- A mast on a moving carriage. It backs the cable chain of a lifting axis.
- Datum: the mast's lower edge, its middle line and its rear face.
- Foot: an angle bracket with two M6 screws on the middle line, 20 and 40 mm up. They thread into a plate behind the mast, 70 mm wide and 52 mm high.
- Chain: 54 mm wide, in front. Its fixed end is held by two M4 screws 151 mm up, 12 mm either side. They thread into a 4 mm steel bracket behind the mast, 44 mm high, which draws a second chain along. From the fixed end the chain lies against the mast up to about 650 mm.
- Five lines, the thickest 7 mm, come from behind about 80 mm up and turn upward into the chain. They reach 17.5 mm either side of the middle. A bought rubber grommet, for a cut-out of 36 x 50 mm in 3 mm sheet, keeps them off the edge.
- Height limit: 800 mm.
- Motion: quick stops at 8 m/s² in both level directions, with about 3 kg of mast, chain and lines.
- 50 a year, in a dry workshop.

A tall mast on a narrow foot must be stiff for its weight. A flat steel strip, 84 x 3 mm, has only 189 mm⁴. Bent into a channel with 19 mm flanges it has about 8,500, so the tip moves about 0.6 mm in a quick stop and not 28. The 3 kg act some 360 mm up: 3 x 8 x 360 = 8,640 N mm, or 15 MPa at the flange edges.

The sheet is S355, punched flat, bent on a brake and zinc plated. At 720 mm it backs the chain over its whole run. The flanges point forward and keep the 54 mm chain between them.

Ten ribs, 2.5 mm high and 55 mm apart, are pressed into the floor. The chain rests on them, and they stop short of the bends. The lines pass through a window 36 mm high and 50 mm wide with 4 mm corners, which leaves 14 mm of floor between it and each flange.

CAD program (CadQuery, mm):

```python
"""Upright, drawn lying on its rear face: x is the height over the lower edge, y runs across from the middle line, z forward from the rear face."""

import cadquery as cq

CLEARANCE = {4: 4.5, 6: 6.6}

TROUGH_W = 84
UPRIGHT_T = 3
RIB_PITCH, RIB_L, RIB_W, RIB_H = 55, 48, 6, 2.5  # length and width are those of a rib's top
UPRIGHT_L = 720
UPRIGHT_H = 19
Z_END_BOLT = (28, 12)

Z_PIVOT = 179
Z_RIBS = [210 + RIB_PITCH * k for k in range(10)]
Z_WINDOW = (80, 36, 50)
WINDOW_R = 4
GUSSET_BOLTS = (20, 40)

LYING = (False, True, False)

# bent channel
inside = (
    cq.Workplane("XY", origin=(0, 0, UPRIGHT_T))
    .box(UPRIGHT_L, TROUGH_W - 2 * UPRIGHT_T, UPRIGHT_H, centered=LYING)
    .edges("|X and <Z")
    .fillet(UPRIGHT_T)
)
upright = (
    cq.Workplane("XY")
    .box(UPRIGHT_L, TROUGH_W, UPRIGHT_H, centered=LYING)
    .edges("|X and <Z")
    .fillet(2 * UPRIGHT_T)
    .cut(inside)
)

# ribs, pressed forward from the rear face
rib_foot = (
    cq.Sketch()
    .rect(RIB_W + 2 * RIB_H, RIB_L + 2 * RIB_H)
    .vertices()
    .fillet(RIB_H + 2)
    .reset()
)
rib = cq.Workplane("XY").placeSketch(rib_foot).extrude(RIB_H, taper=45).val()
ribs = (
    cq.Workplane("XY")
    .pushPoints([(x, 0) for x in Z_RIBS])
    .eachpoint(lambda loc: rib.moved(loc))
)
upright = upright.union(ribs.translate((0, 0, UPRIGHT_T))).cut(ribs)

# window
opening = (
    cq.Workplane("XY", origin=(Z_WINDOW[0], 0, 0))
    .box(Z_WINDOW[1], Z_WINDOW[2], UPRIGHT_T, centered=(True, True, False))
    .edges("|Z")
    .fillet(WINDOW_R)
)
upright = upright.cut(opening)

# floor holes
result = (
    upright.copyWorkplane(cq.Workplane("XY", origin=(0, 0, UPRIGHT_T)))
    .pushPoints([(x, 0) for x in GUSSET_BOLTS])
    .hole(CLEARANCE[6])
    .copyWorkplane(cq.Workplane("XY", origin=(0, 0, UPRIGHT_T)))
    .pushPoints([(Z_PIVOT - Z_END_BOLT[0], y) for y in (-Z_END_BOLT[1], Z_END_BOLT[1])])
    .hole(CLEARANCE[4])
)
```
